Design the rotating outer half of a wheel with a motor inside. Measure along the axle from the tyre's middle, outboard positive.

The solid tyre, 45 mm wide with a 150.1 mm bore, is bonded on. Inside, a steel magnet ring of 133.94 mm diameter is bonded from −10 to +12. A 6203 bearing (40 × 12 mm) sits from 18.5 to 30.5; its outer ring turns with the wheel, and the fixed axle ends at 30. An encoder ring, 64 mm outside, 48 inside and 3 thick, is bonded with its outboard face at 19.5.

A cover closes the inboard side at −22.5. It has a 133.95 mm spigot, 2 mm long, six M4 clearance holes on a 142 mm circle, and the second bearing, centred at −26.5.

The wheel carries up to 670 N and 15 Nm, on floors that are mopped daily. A guard plate stands at +36. Quantity: 600 a year.

Everything inside must run true to one axis, so I turn the shell from an aluminium billet. Two chuckings make it, and a jig places the threads. The steel magnet ring carries its own flux, so the shell can be light.

The 134 mm bore takes ring and spigot, and steps in to 130 mm at +12, which stops the ring at its place. That leaves a rim 8 mm thick, just enough for six blind M4 threads along its middle.

Outboard, a 4 mm web leads to a 50 mm boss with the bearing seat. As the outer ring turns under load, its seat is 39.98 mm, a press fit. The two bearings lie almost evenly about the tyre's middle, so each takes about half of the 670 N. A 1 mm recess centres the encoder ring.

The boss is closed by 2.5 mm of metal, so no water enters there and no seal is needed. It ends at +34, 2 mm from the guard. Black anodising protects the outside.

CAD program (build123d, mm):

```python
"""Hub shell."""

import math
from build123d import *

PITCH = {3: 0.5, 4: 0.7, 5: 0.8, 6: 1, 8: 1.25}
WHEEL_W = 45
HUB_D, HUB_BORE, HUB_WALL, HUB_BOSS = 150, 134, 4, 50
BEARING_D = 40
BEARING_W = 12
BEARING_SHOULDER = 33
HOUSING_D = BEARING_D - 0.02
OUTER_BEARING_Z = WHEEL_W / 2 - HUB_WALL
HUB_END = 34
COVER_PCD = 142
STACK_Z = -10
STACK_L = 22
RING_D = 64
UP = (0, 0, 1)
DOWN = (0, 0, -1)


def at(x, y, z, way=UP):
    """A place whose z points the given way."""
    return Plane((x, y, z), x_dir=(0, 1, 0) if way[0] else (1, 0, 0), z_dir=way).location


def ring(pcd, count, start=0):
    return [(pcd / 2 * math.cos(a), pcd / 2 * math.sin(a)) for a in (math.radians(start + 360 * k / count) for k in range(count))]


def tapped(d, depth):
    """A blind tapped hole at the current locations, drilled three pitches deeper."""
    Cylinder(d / 2, depth, align=(Align.CENTER, Align.CENTER, Align.MAX), mode=Mode.SUBTRACT)
    Cylinder((d - PITCH[d]) / 2, depth + 3 * PITCH[d], align=(Align.CENTER, Align.CENTER, Align.MAX), mode=Mode.SUBTRACT)


def turned(profile, mode=Mode.ADD):
    """Revolves a profile of (diameter, z) points about z."""
    with BuildSketch(Plane.XZ) as half:
        Polygon(*[(d / 2, z) for d, z in profile], align=None)
    revolve(half.sketch, Axis.Z, mode=mode)


TYRE_Z = WHEEL_W / 2
STACK_END = STACK_Z + STACK_L
HUB_OUTSIDE = [(HUB_BOSS - 2, HUB_END), (HUB_BOSS, HUB_END - 1), (HUB_BOSS, TYRE_Z), (HUB_D - 2, TYRE_Z), (HUB_D, TYRE_Z - 1), (HUB_D, -TYRE_Z)]
HUB_INSIDE = [(HUB_BORE + 1, -TYRE_Z), (HUB_BORE, 0.5 - TYRE_Z), (HUB_BORE, STACK_END), (HUB_BORE - 4, STACK_END), (HUB_BORE - 4, OUTER_BEARING_Z), (RING_D + 0.1, OUTER_BEARING_Z),
              (RING_D + 0.1, OUTER_BEARING_Z + 1), (BEARING_D + 1, OUTER_BEARING_Z + 1), (HOUSING_D, OUTER_BEARING_Z + 1.5), (HOUSING_D, OUTER_BEARING_Z + BEARING_W),
              (BEARING_SHOULDER, OUTER_BEARING_Z + BEARING_W), (BEARING_SHOULDER, HUB_END - 2.5)]

with BuildPart() as shell:
    turned([(0, HUB_END), *HUB_OUTSIDE, *HUB_INSIDE, (0, HUB_END - 2.5)])
    with Locations(*[at(x, y, -TYRE_Z, DOWN) for x, y in ring(COVER_PCD, 6)]):
        tapped(4, 10)

result = shell.part
```
